- Carries the left end of a charger module in an outdoor energy stack.
- Loads: 250 N from the inverter above, plus 196 N, half the module's own weight.
- Datum: module centre; x outward, y back, z up, mm.
- Layer below, z −134, x 340: 12 mm guide pin at y −68; lug 10.4 × 136.4 at y 20; M5 lock threads at y −55.5, 94.5. The right end locates on its own pin, 680 away.
- Top, z 134, x 340: M4 screws at y −68, −18, 58; M5 locks as below.
- Chassis rim at y −100, duct cover at y 125.5: M4 at x 340, z ±114.
- Fan tray on face x 326: M4 at y 83.5, z ±110; fans, 80 × 190, pass inward.
- Cable gland, 42 across, at y −2, z 40; 15 mm sockets at (12,±88), (−80,75).
- End cover's barbs, 12 wide: y −87, 108, catching at x 341.
- Room: x 300 to 350.
- 4,000 a year.

The frame takes the stack's weight past the chassis, yet must leave its end open for fans, gland and sockets. A channel in 2 mm galvanised sheet does both. It is laser cut and bent, so it needs no tool of its own, and bend radii equal the thickness.

- **Uprights:** two remain between the openings, 17 and 27 mm wide. (250 + 196) N / (44 × 2 mm²) = 5.1 MPa of plain compression. Even the narrower one, as a pin-ended strut 196 mm long, buckles only at about 580 N. The flanges bring the load in beside the web, so bending of flanges and uprights still needs a proof load.
- **Pin slot:** 14 × 12.6 mm. It gives 1 mm each way along the module for errors in the 680 mm pitch, but only 0.3 mm front to back. The M5 lock screws have just 0.25 mm a side in their 5.5 mm holes, so they, not the slot, limit the error.
- **Lug opening:** 1 mm clear all round, so the pins take side loads before the lugs do.
- **Tabs:** the front and rear openings run out through the bent edges and leave four tabs, for the chassis rim and the duct cover.
- **Cover:** four windows in the flanges catch its barbs.

The part in build123d (millimetres):

```python
"""Left frame, drawn with x to the module's right, so that it lies at negative x, y up and z to the front.

The origin is 36 mm behind the module's centre.
"""

import math
from build123d import *

WIDTH, HEIGHT, DEPTH = 700, 270, 260
DRAFT = 1
M4_HOLE = 4.5
M5_HOLE = 5.5
CLINCH_HOLE = 5.4
LOCK_NUT_HOLE = 6.4
SHEET = 2
PANEL_T = 3
HALF = (HEIGHT - SHEET) / 2  # the end frames' half height
BACK_Y = DEPTH / 2 - 2.5
FLOOR_Y = 36


def four(a, b):
    return [(i * a, j * b) for i in (-1, 1) for j in (-1, 1)]


RIM = 144
RIM_T = 8
FRAME_X, FRAME_TAB_Y, FRAME_BACK = 324, 114, FLOOR_Y - BACK_Y + SHEET
FRAME_WINDOWS = [(-56, 100, 196), (38, 54, 196), (142, 100, 176)]  # z, width, height; the last leaves the two tabs that carry the chassis
FAN_Z = -47.5
TRAY_SCREW_Y = 110
SEAT_X = 340
PIN_Y = -68
PIN_D = 12
LUG_Y = 20
LUG_L = 136
LUG_W = 10
LUG_SCREW = 38
PIN_PLAY = 0.6
SEAT_PLAY = 2
LOCKS = [(0, -55.5), (0, 94.5)]  # screws that clamp each frame to the layer below
SNAP_Y = (-87, 108)
SNAP_W = 12
SNAP_IN = 9


def lean(height, draft=DRAFT):
    return abs(height) * math.tan(math.radians(draft))


def cut(shape):
    add(shape, mode=Mode.SUBTRACT)


def block(width, length, corner, z0, z1, draft=0, at=((0, 0),)):
    """Blocks that narrow by their draft from z0 to z1."""
    with BuildPart() as one:
        for z in (z0, z1):
            less = lean(z - z0, draft)
            with BuildSketch(Plane.XY.offset(z)) as outline:
                Rectangle(width - 2 * less, length - 2 * less)
                if corner:
                    fillet(outline.vertices(), corner - less)
        loft(ruled=True)
    return [Pos(*place) * one.part for place in at]


def post(d, z0, z1, draft=0, at=((0, 0),)):
    """Round bosses or holes that narrow by their draft from z0 to z1."""
    one = turned((0, z0), (d / 2, z0), (d / 2 - lean(z1 - z0, draft), z1), (0, z1))
    return [Pos(*place) * one for place in at]


def turned(*profile):
    with BuildPart() as part:
        with BuildSketch(Plane.XZ):
            Polygon(*profile, align=None)
        revolve()
    return part.part


def strip(plane, middle_line, thickness, width, radius=None):
    """Sheet that is bent along a line in the plane; the inner radius is one thickness unless given."""
    with BuildPart() as part:
        with BuildSketch(plane):
            with BuildLine():
                FilletPolyline(*middle_line, radius=(radius or thickness) + thickness / 2)
            trace(line_width=thickness)
        extrude(amount=width / 2, both=True)
    return part.part


def moved(places, shapes):
    return [place * shape for place in places for shape in shapes]


def end_frame(tray_holes, pin_hole):
    """A channel that carries the stack, open for glands and air, with tabs for the rim and the duct cover."""
    web, tip, top = FRAME_X + SHEET / 2, WIDTH / 2, HALF - SHEET / 2
    front, back = RIM - RIM_T - SHEET / 2, FRAME_BACK + SHEET / 2
    through_web = Pos(FRAME_X, 0, 0) * Rot(0, -90, 0)
    upper, lower = [Pos(SEAT_X, y, FLOOR_Y) * Rot(-90, 0, 0) for y in (HALF - SHEET, -HALF)]
    with BuildPart() as part:
        add(strip(Plane.XY.offset((front + back) / 2), [(tip, top), (web, top), (web, -top), (tip, -top)], SHEET, front - back - 4 * SHEET))
        add(strip(Plane.XZ, [(tip - PANEL_T - 0.5, front), (web, front), (web, back), (tip, back)], SHEET, 2 * HALF - 6 * SHEET))
        for z, wide, high in FRAME_WINDOWS:
            cut(moved([through_web], block(wide, high, 4, -30, 1, at=[(z, 0)])))
        cut(moved([through_web], post(CLINCH_HOLE, -SHEET, 0, at=tray_holes)) + post(CLINCH_HOLE, FRAME_BACK, RIM, at=four(SEAT_X, FRAME_TAB_Y)[2:]))
        cut(moved([upper], post(M4_HOLE, 0, SHEET, at=[(0, PIN_Y), (0, LUG_Y - LUG_SCREW), (0, LUG_Y + LUG_SCREW)]) + post(LOCK_NUT_HOLE, 0, SHEET, at=LOCKS)))
        cut(moved([lower], post(M5_HOLE, 0, SHEET, at=LOCKS) + block(LUG_W + 0.4 + SEAT_PLAY, LUG_L + 0.4 + SEAT_PLAY, 2, 0, SHEET, at=[(0, LUG_Y)])))
        cut(moved([lower * Pos(0, PIN_Y)], pin_hole))
        cut(moved([upper, lower], block(7, SNAP_W + 1, 1, 0, SHEET, at=[(WIDTH / 2 - SEAT_X - SNAP_IN - 3.5, y) for y in SNAP_Y])))
    return part.part


slot = block(PIN_D + SEAT_PLAY, PIN_D + PIN_PLAY, PIN_D / 2, 0, SHEET)

result = end_frame([(FAN_Z, s * TRAY_SCREW_Y) for s in (-1, 1)], slot).mirror(Plane.YZ)
```
